- Two of these hold a six-way terminal block on a control box's rear panel, and carry a clear cover over its terminals. 2,000 a year.
- Datum: the panel's outer face. The block's ends are 8 mm thick, with 3.4 mm holes 77 mm apart. Behind each hole the panel has an M3 thread 2.8 mm deep.
- Barriers between the terminals stand 15 mm off the panel. The nearest one is 4.6 mm from the post's axis. The cover must lie clear of them.
- The cover is held by M3 screws that reach 3.8 mm below its underside.
- The post is fitted from outside with hand tools.
- Tightening a terminal to 1.2 Nm puts 1.2 / 0.077 = 16 N sideways on each post.
- Clean indoor air, 0 to 40 °C.

One turned piece can be the block's screw and the cover's pillar together. It is free-cutting C360 brass, nickel plated. At worst the 16 N bends the M3 core over 8 mm: 16 × 8 / 1.3 = 98 N/mm², which drawn brass bears.

- **Shoulder:** 8 mm across, it spreads the clamping force on the block and leaves 0.6 mm to the nearest barrier.
- **Height:** 8 mm above the block puts the top 16 mm off the panel, so the cover clears the barriers by 1 mm.
- **Stud:** 13 mm long, it passes the 8 mm block and fills the 2.8 mm thread, with 2.2 mm showing behind. The first 1.3 mm is plain, as a die can't cut up to the shoulder.
- **Top thread:** M3, 4.8 mm deep, so the cover screw stops 1 mm short of its end. The drilling ends 2.2 mm above the shoulder, which keeps the stud's root solid.
- **Slot:** 1 mm wide and deep, milled across the top for a screwdriver.

The upper part is necked to 5.5 mm.

The part in CadQuery (millimetres):

```python
"""Cover post."""

import cadquery as cq

PITCH = {2.5: 0.45, 3: 0.5, 3.5: 0.6, 4: 0.7}
TB2_SEAT = 8
TB2_OUT = 15
COVER_POST_D, COVER_POST_NECK, COVER_POST_STEP, COVER_POST_STUD, POST_SLOT = 8, 5.5, 4.5, 13, 1
COVER_POST_L = TB2_OUT - TB2_SEAT + 1
POST_CHAMFER = 0.3
POST_BORE = {3: 4.8, 4: 6.8}
POST_PILOT = {3: 5.8, 4: 7.9}
COVER_POST_OUTLINE = [(COVER_POST_D / 2, 0), (COVER_POST_D / 2, COVER_POST_STEP), (COVER_POST_NECK / 2, COVER_POST_STEP),
                      (COVER_POST_NECK / 2, COVER_POST_L - POST_CHAMFER), (COVER_POST_NECK / 2 - POST_CHAMFER, COVER_POST_L)]


def post(outline, stud, d):
    """A turned post with a threaded stud and a tapped top; its shoulder lies on z = 0."""
    r, top = d / 2, outline[-1][1]
    return (
        cq.Workplane("XZ")
        .polyline([(0, -stud), (r - 0.5, -stud), (r, 0.5 - stud), (r, 0), *outline, (0, top)])
        .close()
        .revolve(360, (0, 0, 0), (0, 1, 0))
        .faces(">Z").workplane(origin=(0, 0, top))
        .hole(d, POST_BORE[d])
        .faces(">Z").workplane(origin=(0, 0, top))
        .hole(d - PITCH[d], POST_PILOT[d])
    )


slot = (
    cq.Workplane("XY", origin=(0, 0, COVER_POST_L - POST_SLOT))
    .box(COVER_POST_D, POST_SLOT, POST_SLOT, centered=(True, True, False))
)
slotted = post(COVER_POST_OUTLINE, COVER_POST_STUD, 3).cut(slot)

result = slotted
```
